Two arms of a scissor lift on an orchard platform end in open rectangular tube at the front, near where people work. Each end needs closing against fingers, twigs and nests. The tube measures 50 × 100 mm outside, with 4 mm walls and outer corners of 8 mm radius; it is cut square, and its 100 mm side stands upright. Nothing loads the closure beyond a knock. The arm is hot-dip galvanised as a finished frame, so zinc and air must still pass this end; the arm's far end stays open, and a 24 mm hole runs through both its side walls 185 mm from this end. Make 50 a year.

A flat plate does this job, laser-cut from 3 mm mild steel, which welds to the arm and takes zinc with it. I make it 47 × 97 mm with 7 mm corners. That leaves 1.5 mm of the tube's end showing all round, a ledge for the weld, and nothing stands out past the arm's sides.

The plate can't be blind, since air trapped behind it would keep the zinc out. The arm's open far end and its 24 mm holes carry the main flow, so a small hole serves the last 185 mm. One 11 mm hole sits on the upright centreline, 34 mm below the middle. Its lower edge is then 6.5 mm above the tube's inner floor, low enough to drain most of the zinc that collects at this end, and the hole is too small for a finger.

CAD program (build123d, mm):

```python
"""Arm cap."""

from build123d import *

T3 = 3.04
ARM_TUBE = (50, 100, 4)
VENT = 11


def shape(*points):
    """A polygon; a third number rounds that corner."""
    if sum(a[0] * b[1] - a[1] * b[0] for a, b in zip(points, points[1:] + points[:1])) < 0:
        points = points[::-1]
    face = Face(Wire.make_polygon([p[:2] for p in points]))
    for x, y, r in (p for p in points if len(p) > 2):
        face = face.fillet_2d(r, [face.vertices().sort_by_distance((x, y, 0))[0]])
    return face


def oblong(w, h, r=0):
    return shape(*((x * w / 2, y * h / 2, r)[: 3 if r else 2] for x, y in ((1, 1), (-1, 1), (-1, -1), (1, -1))))


with BuildPart() as part:
    extrude(oblong(ARM_TUBE[0] - 3, ARM_TUBE[1] - 3, 7), amount=T3)
    with Locations((0, -34)):
        Hole(VENT / 2)

result = part.part
```
